The motor of a small model airplane turns at up to 30,000 rpm and drives the propeller through one pair of gears. You have the small gear.

Measure from the motor's front face. Its shaft is 1.0 mm thick and ends at 5.0 mm; from 2.1 to 4.7 mm it carries a knurl of 1.06 mm. A plate covers the first 1.0 mm. The mating wheel is acetal: 36 teeth, module 0.3, pressure angle 20 degrees, profile shift -0.4. Its face runs from 2.0 to 4.0 mm, at a centre distance of 6.75 mm. The ratio is 4 to 1.

Torque is 0.9 mN m steady and 1.9 at peak. The pair runs dry, warm and sometimes damp, and the gear must not slip on the shaft. It goes on from the front, before the mating wheel. 100,000 a year.

Four to one against 36 teeth means 9 teeth. At standard centres the wheel's shift of -0.4 calls for +0.4 here, which also thickens these few teeth and leaves little undercut. The tip diameter comes to 3.45 mm.

The gear is moulded in nylon, a good dry partner for acetal. Peak tooth force is 1.9 / 1.35 = 1.4 N, or roughly 7 MPa at the tooth's root over the 2 mm that mesh.

It is 3.2 mm wide and is pressed flush with the shaft's end, so it lies from 1.8 to 5.0 mm. That covers the wheel's whole face and the whole knurl, and leaves 0.8 mm to the plate.

The bore is 0.99 mm on a 1.06 mm knurl. Even at 1.03, warm and damp, it stays under the knurl. Around it, 0.6 mm of nylon remains below the teeth. A countersink at the rear leads the gear onto the shaft.

CAD program (CadQuery, mm):

```python
"""Pinion. Its rear face is on z = 0, 1.8 mm ahead of the motor's front face; z points forward along the shaft."""

import math
import cadquery as cq


def tan(degrees):
    return math.tan(math.radians(degrees))


def cos(degrees):
    return math.cos(math.radians(degrees))


MODULE = 0.3
PINION_TEETH = 9
SHIFT = 0.4
BACKLASH = 0.08
MOTOR_SHAFT = 1
PINION_GRIP = 0.01
PINION_WIDE = 3.2


def gear_face(teeth, shift, addendum):
    """Involute teeth of 20 degrees; the first points along x."""
    pitch = MODULE * teeth / 2
    base, tip, root = pitch * cos(20), pitch + MODULE * (addendum + shift), pitch - MODULE * (1.25 - shift)
    half = (MODULE * (math.pi / 2 + 2 * shift * tan(20)) - BACKLASH / 2) / (2 * pitch) + tan(20) - math.radians(20)

    def flank(radius, way, centre):
        roll = math.acos(min(base / radius, 1))
        angle = centre + way * (half - math.tan(roll) + roll)
        return radius * math.cos(angle), radius * math.sin(angle)

    start, step = max(base, root + 0.04), 2 * math.pi / teeth
    outline = cq.Workplane("XY").moveTo(*flank(root, -1, 0))
    for centre in (k * step for k in range(teeth)):
        rise, fall = ([flank(r, way, centre) for r in (start, (start + tip) / 2, tip)] for way in (-1, 1))
        outline = (
            outline.lineTo(*rise[0])
            .threePointArc(rise[1], rise[2])
            .lineTo(*fall[2])
            .threePointArc(fall[1], fall[0])
            .lineTo(*flank(root, 1, centre))
            .lineTo(*flank(root, -1, centre + step))
        )
    return outline.close()


pinion = (
    gear_face(PINION_TEETH, SHIFT, 0.85)
    .extrude(PINION_WIDE)
    .faces("<Z")
    .workplane(origin=(0, 0, 0))
    .cskHole(MOTOR_SHAFT - PINION_GRIP, MOTOR_SHAFT + 0.2, 60)
)

result = pinion
```
